Cooling water for a vacuum pump arrives in one 10 mm hose and leaves in another, and the two have to join two tubes under the pump's round base; design the connection piece, for 200 pumps a year. The tubes are 9.92 mm outside, lie 22 mm apart with their centres 8 mm below the base, and end 162.8 mm from the pump's axis, with an O-ring in a groove near each end; the base reaches out to 242 mm and has two M6 threads, 54 mm apart, at 169 mm. The hoses' push-in fittings have G1/4 threads 8 mm long and bodies 20 mm across, and must face outward; flow is 1 L/min at up to 2 bar, through at least 5 mm of bore.

The fittings cannot sit level with the tubes: at 8 mm below the base, a body of 10 mm radius would run 2 mm into it. The ports are therefore 26 mm down, and a vertical 7 mm drilling joins each port to its tube. Both drillings start from the underside, where a plug closes each. The ports keep the tubes' 22 mm spacing, which leaves 2 mm between the fittings.

Each tube slides into a 10 mm seat, 8 mm deep. A cone at its mouth, 11.4 mm wide, eases the O-ring in. The passage behind is 5 mm.

The block is 28 x 72 x 42 mm. Its two screws run up through the full height, outside the ports and at least 6 mm from their threads, with heads sunk 7 mm into the underside.

It is milled from 304 and polished. The steel stands up to the water without a coating, and straight drillings make every passage.

CAD program (FreeCAD, mm):

```python
"""Water block. z = 0 is its top, against the base's underside; x points outward, and x = 0 is the line
through the base's two threads, 169 mm from the pump's axis."""

import FreeCAD as App
import Part
from FreeCAD import Vector

CLEAR = {3: 3.4, 4: 4.5, 5: 5.5, 6: 6.6, 8: 9, 10: 11}
UP = Vector(0, 0, 1)
ALONG_X = Vector(1, 0, 0)
BLOCK_L = 28
BLOCK_W = 72
BLOCK_H = 42
PORT_Y = 11
PORT_DROP = 26
G14 = 13.16
G14_CORE = 11.8
G14_L = 10
WATER_D = 5
TUBE_D = 10
TUBE_DROP = 8
TUBE_SEAT = 8
PLUG_M = 8
PLUG_PITCH = 1
PLUG_DEPTH = 10
BLOCK_SINK = (11, 7)
TUBE_LEAD = 11.4
# Each place is a hole's mouth and the direction it is drilled in; BLOCK_HOLES are the mouths of the base's threads,
# and the block's screw holes start BLOCK_H below them
BLOCK_HOLES = [(Vector(0, y, 0), UP) for y in (-27, 27)]
BLOCK_RISERS = [(Vector(0, y, -BLOCK_H), UP) for y in (-PORT_Y, PORT_Y)]
PORTS = [(Vector(BLOCK_L / 2, y, -PORT_DROP), ALONG_X * -1) for y in (-PORT_Y, PORT_Y)]
BLOCK_SEATS = [(Vector(-BLOCK_L / 2, y, -TUBE_DROP), ALONG_X) for y in (-PORT_Y, PORT_Y)]


def out(distance, places):
    """The same pattern, backed off along each hole's axis."""
    return [(mouth - axis * distance, axis) for mouth, axis in places]


def holes(part, places, d, depth):
    for mouth, axis in places:
        part = part.cut(Part.makeCylinder(d / 2, depth, mouth, axis))
    return part


def drilled(part, places, d, depth):
    """Holes that end in the drill's point."""
    part = holes(part, places, d, depth)
    for mouth, axis in out(-depth, places):
        part = part.cut(Part.makeCone(d / 2, 0, 0.3 * d, mouth, axis))
    return part


def countersunk(part, places, d):
    for mouth, axis in places:
        part = part.cut(Part.makeCone(d / 2, 0, d / 2, mouth, axis))
    return part


block = Part.makeBox(BLOCK_L, BLOCK_W, BLOCK_H, Vector(-BLOCK_L / 2, -BLOCK_W / 2, -BLOCK_H))
block = holes(block, PORTS, G14, G14_L)
block = holes(block, PORTS, G14_CORE, BLOCK_L / 2)
block = drilled(block, BLOCK_RISERS, PLUG_M - PLUG_PITCH, BLOCK_H - TUBE_DROP + 3)
block = holes(block, BLOCK_RISERS, PLUG_M, PLUG_DEPTH)
block = countersunk(block, BLOCK_SEATS, TUBE_LEAD)
block = holes(block, BLOCK_SEATS, TUBE_D, TUBE_SEAT)
block = holes(block, BLOCK_SEATS, WATER_D, BLOCK_L / 2)
block = holes(block, out(BLOCK_H, BLOCK_HOLES), CLEAR[6], BLOCK_H)
block = holes(block, out(BLOCK_H, BLOCK_HOLES), *BLOCK_SINK)

result = block.removeSplitter()
Part.show(result)
```
